While a finished ingot is taken out, this disc shuts the furnace's 400 mm throat, with the melt still hot below.

It closes downward on an O-ring, 417 × 7, that lies in a flat seat. One arm carries it, whose pivot is 352 mm from the throat's axis. To open, the arm lifts 15 mm and swings 80°; the lift has 1,200 N. With the gate shut, the arm's flat underside is 30 mm above the seat. Over the disc's centre it has a hole for a shoulder screw: shoulder 16 mm, thread M12, 18 mm long, with 0.5 mm of play along its axis.

Arm and seat are never quite parallel, and the disc must still seal all round. With air above and vacuum below it is loaded by 0.1 MPa over the seal's 424 mm. The housing leaves room for 480 mm across as it swings. It meets argon and silicon monoxide. Make 300 a year.

What counts here is a flat face that finds its own seat. I turn the disc from 316L, 450 mm across, so that it covers the seal with 13 mm to spare all round its middle line.

The underside is flat. The top is a shallow cone, from 30 mm thick at the centre to 18 mm at the rim. Only a land of 32 mm touches the arm. The cone falls away from it, so the disc can rock on its single screw until the whole ring bears.

Strength does not ask for the full 30 mm: even a plain 18 mm disc would see 1.24 × 0.1 × 212² / 18² = 17 MPa. The centre needs it for the M12 thread, which is blind and leaves 5.8 mm of metal below its core hole, so there is no leak path. The cone saves about 10 kg against a flat 30 mm disc, and all of that would hang on one arm.

The model, in FreeCAD:

```python
"""Gate disc. It hangs on one shoulder screw and rocks on its land, so that it finds its seat."""

import FreeCAD as App
import Part
from FreeCAD import Vector

Z = Vector(0, 0, 1)
PITCH = {4: 0.7, 5: 0.8, 6: 1, 8: 1.25, 10: 1.5, 12: 1.75, 16: 2, 20: 2.5, 24: 3}
GATE_D = 450
GATE_T = 30
GATE_SCREW = (16, 12, 18)


def drill(shape, at, way, diameter, depth):
    return shape.cut(Part.makeCylinder(diameter / 2, depth, at, way))


def tap(shape, at, way, size, depth):
    """Blind threads, drilled three pitches deeper."""
    pitch = PITCH[size]
    shape = drill(shape, at, way, size, depth)
    return drill(shape, at, way, round(size - pitch, 1), depth + 3 * pitch)


piece = Part.makeCylinder(GATE_D / 2, 18)
piece = piece.fuse(Part.makeCone(GATE_D / 2, 16, GATE_T - 18, Z * 18)).removeSplitter()
piece = tap(piece, Z * GATE_T, -Z, GATE_SCREW[1], GATE_SCREW[2] + 1)

result = piece
Part.show(result)
```
